Two equal struts keep an open serving cart from leaning, and steer it as it folds. Each runs from a low pivot on a rear leg to a slider near the middle of the upper shelf. Datum: the low pivot's axis.

- Low pivot: a 6 mm rod. Upper pivot: a 6 mm pin, 295 mm inward and 476.5 mm up with the cart open.
- Both turn in bought nylon bushes: 8 mm barrel, 6 mm long, with a 12 x 1 mm flange.
- Between shelf and slider plate there are 10.3 mm, of which the pin's head takes 2.5 mm and the bush flange 1 mm.
- Folded, the strut must land on a 30 mm disc centred 494 mm above the low pivot. The line between the strut's pivots then passes 21.7 mm from the disc's centre.
- Load: 330 N in compression, 244 N in tension.
- Rain must drain in any position.
- 60,000 a year.

560 mm between pivots under 330 N is a buckling case in a narrow gap. S235 tube, 6 mm wide, 13 mm deep and 0.8 mm in the wall, buckles across its thin side at about π² × 210,000 × 141 / 560² = 930 N, nearly three times the load.

Beside the pin's head and the bush flange, the 6 mm width leaves 0.8 mm of the gap for play and clearance, and it equals the bush's barrel. The 13 mm depth sets where folding ends: half of it plus the disc's 15 mm radius is 21.5 mm, so the strut lands on the disc as the pivot line comes within 21.7 mm.

The tube is sawn square, with 10 mm beyond each eye, and cross-drilled 8 mm for the bushes. That leaves 2.5 mm of wall above and below each hole. The ends stay open, so water drains. Powder coats only the mouths of so narrow a bore; further in, plain steel stays bare and can rust. The tube must therefore be bought rolled from galvanized strip, whose zinc protects the bore. Both ends are alike, so the strut fits either way round and on either side.

CAD program (CadQuery, mm):

```python
"""Brace, laid flat: origin at the low pivot, the upper pivot along +X, both pivot axes along Y."""

from math import hypot
import cadquery as cq

SLIM = (6, 13, 0.8, 1.5)  # tube: width, depth, wall, corner radius
LOWER_Z = 176
SHELF_PITCH = 494
KNUCKLE_D = 15
PIN_DROP = 10
BUSH_D = 8
PIVOT_X = 317
BRACE_X, BRACE_DROP, BRACE_END = 22, 15, 10  # brace ends
PIVOT_ZS = [LOWER_Z + up - KNUCKLE_D / 2 for up in (SHELF_PITCH, 0)]
PIN_ZS = [LOWER_Z + up - PIN_DROP for up in (SHELF_PITCH, 0)]
BRACE_RUN, BRACE_RISE = PIVOT_X - BRACE_X, PIN_ZS[0] - BRACE_DROP - PIVOT_ZS[1]
BRACE_L = hypot(BRACE_RUN, BRACE_RISE)


def rounded_bar(w, h, r, start, length):
    return (
        cq.Workplane("YZ")
        .workplane(offset=start)
        .rect(w, h)
        .extrude(length)
        .edges("|X")
        .fillet(r)
    )


def tube(w, h, wall, r, start, length):
    outer = rounded_bar(w, h, r, start, length)
    inner = rounded_bar(w - 2 * wall, h - 2 * wall, max(r - wall, 0.1), start, length)
    return outer.cut(inner)


bush_holes = (
    cq.Workplane("XZ")
    .pushPoints([(0, 0), (BRACE_L, 0)])
    .circle(BUSH_D / 2)
    .extrude(SLIM[0], both=True)
)
brace = tube(*SLIM, -BRACE_END, BRACE_L + 2 * BRACE_END).cut(bush_holes)

result = brace
```
